Stones thrown up by a dirt bike's front wheel would scar the ground stanchion that slides in its fork. This piece shields the front of the brake-side stanchion and travels with it. Heights are from its fixing screws.

- It mounts on the leg's foot, on a cylindrical seat of 25.5 mm radius that reaches 6 mm above and below the screws. The seat's axis is parallel to the leg's and 2.5 mm ahead of it.
- Three M4 screws enter the seat radially, one in front and one 48° to each side. Their threads are 6.5 mm deep.
- The outer tube slides down behind the guard. It is 53.6 mm over its widest ring, and its lower end moves between 242 and 42 mm. They must never touch.
- At full travel the crown's underside comes down to 316 mm.
- Stones, mud, sun and hosing; no other load.
- 4,000 a year.

A stone guard should flex and spring back, so I mould it in black polypropylene, which takes knocks and water. 4,000 a year carries a mould.

It is a shell of just under half a turn. Its edges stop at least 3 mm short of the full half circle, which leaves about 5° of draft there, so it draws straight off the core without slides.

The foot is 3 mm thick round the three 4.5 mm holes, which are drilled after moulding. An M4 × 8 screw then reaches 5 mm into the 6.5 mm thread. Above the foot the shell flares to 33 mm outside radius with a 2.5 mm wall, which thins to 2.2 mm where the flare begins, 7 mm above the screws. The flare ends 20 mm above the screws, well under the outer tube's lowest point, and the shell clears the tube's ring by about 4 mm.

The top stands about 269 mm above the screws. That overlaps the extended tube's end by 27 mm, and stays 46 mm below the crown at full travel.

The part in FreeCAD (millimetres):

```python
"""Brake guard. The seat's axis is z and the front is -y; z = 0 lies 56 mm below the fixing screws."""

import FreeCAD as App
import Part
from FreeCAD import Vector

GUARD_R, GUARD_WALL, GUARD_SEAT_R, GUARD_Z, GUARD_TOP = 33, 2.5, 25.5, 50, 326
GUARD_SCREW_Z = 56
GUARD_SCREW_ANGLES = (-48, 0, 48)

GUARD_OUT = [(GUARD_SEAT_R + 3, GUARD_Z), (GUARD_SEAT_R + 3, 60), (GUARD_SEAT_R + 2.2, 63), (GUARD_R, 75), (GUARD_R, GUARD_TOP + 2)]
GUARD_IN = [(GUARD_SEAT_R, GUARD_Z), (GUARD_SEAT_R, 64), (GUARD_R - GUARD_WALL, 76), (GUARD_R - GUARD_WALL, GUARD_TOP + 2)]
INNER_EDGE = [(-9, 20), (-9, 62), (-11, 75), (-11, 162), (-3.5, 169), (-3.5, 266), (-19, 299), (-22, GUARD_TOP - 4), (-26, GUARD_TOP - 1.5)]
OUTER_EDGE = [(-3, 20), (-3, 120), (-8, 133), (-8, 241), (-3, 249), (-3, 316), (-12, GUARD_TOP - 3), (-26, GUARD_TOP - 1.5)]


def edge_side(edge, way):
    """What lies in front of one stepped edge, on one side of the guard."""
    points = [*edge, (-60, GUARD_TOP + 4), (-60, 20), edge[0]]
    profile = Part.Face(Part.makePolygon([Vector(0, y, z) for y, z in points]))
    side = profile.extrude(Vector(60 * way, 0, 0))
    corners = [
        e
        for e in side.Edges
        if e.BoundBox.XLength > 1
        and -25 < e.CenterOfMass.y < 0
        and GUARD_Z < e.CenterOfMass.z < GUARD_TOP
    ]
    return side.makeFillet(6, corners)


def guard_side_view(hand):
    """What lies in front of the guard's two stepped edges."""
    return edge_side(INNER_EDGE, hand).fuse(edge_side(OUTER_EDGE, -hand)).removeSplitter()


def guard_moulding(hand):
    points = [*GUARD_OUT, *GUARD_IN[::-1], GUARD_OUT[0]]
    profile = Part.Face(Part.makePolygon([Vector(r, 0, z) for r, z in points]))
    shell = profile.revolve(Vector(0, 0, 0), Vector(0, 0, 1), 360)
    return shell.common(guard_side_view(hand)).removeSplitter()


hand = -1

result = guard_moulding(hand)

screw_hole = Part.makeCylinder(2.25, 5, Vector(0, -(GUARD_SEAT_R + 3), GUARD_SCREW_Z), Vector(0, 1, 0))
for a in GUARD_SCREW_ANGLES:
    result = result.cut(screw_hole.rotated(Vector(0, 0, 0), Vector(0, 0, 1), a))

Part.show(result)
```
